We need 1,500 a year of the front housing of a small gearbox, which bolts to a machine plate with a 50 mm hole and four M5 threads on a 70 mm circle, at the corners of a square, and passes on 30 Nm. Measured back from the plate's face, it holds two 35 mm outside, 10 mm wide bearings from -2.5 to 7.5 and from 9.5 to 19.5 mm, which carry a shaft loaded with 450 N sideways 22.5 mm ahead of the plate and 430 N either way along it. At 19 mm a 59.5 mm ring with a 46 mm recess, 3.3 deep, seats against it, held by M4 cap screws on a 53 mm circle at 34° and 56° in each quadrant, whose ends lie at 53 mm (45 long) and 28 mm (20 long), and a 40 mm carrier turns from 20.5 mm on.

The flange is square and everything else round, so it starts as sawn 60 mm square 6061 bar and is turned, drilled and black anodised with the fits masked. The flange is 9 mm thick, with its corners turned to 80 mm and four 5.5 mm holes.

A 2 mm web between the bearings takes thrust both ways. Both 35 mm seats and the 45.99 mm spigot are cut in one clamping, the far seat with a hooked tool through the web's 31 mm bore, so they share one axis.

The screw lengths put the head seats at 8 mm, in 8 mm counterbores, and the heads end 4 mm below the plate's face. The counterbores cut into the 50 mm pilot, which keeps about 228° of its rim to centre on. The neck has only 1 mm of wall outside the screw holes. Behind the rear bearing the bore opens to 41 mm to clear the carrier.

CAD program (build123d, mm):

```python
"""Output housing."""

from build123d import *

FRAME = 60
FLANGE_D, FLANGE_T = 80, 9  # across the turned corners
PILOT_D, PILOT_H = 50, 3  # centres in the plate's hole
MOUNT_PCD, MOUNT_HOLE = 70, 5.5  # for the plate's M5 threads
BODY_D = 59.5  # neck and ring gear
RING_START = 19
EDGE, BREAK = 0.5, 0.3  # chamfers: on the pilot, the spigot and the rear bearing's bore; on the front bearing's bore
SPIGOT_D = 46
SPIGOT_H = 3
SLIP = 0.01
SCREW_HOLE = 4.5
SCREW_BORE = 8
SCREW_PCD, PAIR_ANGLE = 53, 11
LONG_ANGLE, SHORT_ANGLE = 45 - PAIR_ANGLE, 45 + PAIR_ANGLE
FRONT_SEAT = 8
OUTPUT_BEARING = (17, 35, 10)  # two 7003A back to back, preloaded to 150 N; at 30 degrees their load centres lie 27 apart
FRONT_BEARING_AT = -2.5
REAR_BEARING_AT = 9.5
WEB_BORE = 31  # the shoulder behind a bearing of 35
JOURNAL_END = REAR_BEARING_AT + OUTPUT_BEARING[2]
CAGE_ROOM_D = 41
CUT = Mode.SUBTRACT
UP = (Align.CENTER, Align.CENTER, Align.MIN)


def rod(d, z0, z1, mode=Mode.ADD):
    """A cylinder on the z axis, between two heights."""
    with Locations((0, 0, min(z0, z1))):
        Cylinder(d / 2, abs(z1 - z0), align=UP, mode=mode)


def rims(piece, *places):
    """The round edges about the z axis at each (diameter, height)."""
    return [e for e in piece.edges().filter_by(GeomType.CIRCLE) for d, z in places if abs(2 * e.radius - d) < 1e-3 and (e.arc_center - (0, 0, z)).length < 1e-3]


def four(pcd, angle):
    return PolarLocations(pcd / 2, 4, angle)


bore, nose = OUTPUT_BEARING[1], RING_START + SPIGOT_H
with BuildPart() as housing:
    with BuildSketch():
        Rectangle(FRAME, FRAME)
        Circle(FLANGE_D / 2, mode=Mode.INTERSECT)
    extrude(amount=FLANGE_T)
    rod(PILOT_D, -PILOT_H, 0)
    rod(BODY_D, FLANGE_T, RING_START)
    rod(SPIGOT_D - SLIP, RING_START, nose)
    rod(WEB_BORE, -PILOT_H, nose, CUT)
    rod(bore, -PILOT_H, FRONT_BEARING_AT + OUTPUT_BEARING[2], CUT)
    rod(bore, REAR_BEARING_AT, nose, CUT)
    rod(CAGE_ROOM_D, JOURNAL_END, nose, CUT)
    chamfer(rims(housing, (PILOT_D, -PILOT_H), (bore, JOURNAL_END), (SPIGOT_D - SLIP, nose)), EDGE)
    chamfer(rims(housing, (bore, -PILOT_H)), BREAK)
    with four(MOUNT_PCD, 45):
        Hole(MOUNT_HOLE / 2)
    for angle in (LONG_ANGLE, SHORT_ANGLE):
        with four(SCREW_PCD, angle):
            Hole(SCREW_HOLE / 2)
            rod(SCREW_BORE, -PILOT_H, FRONT_SEAT, CUT)

result = housing.part
```
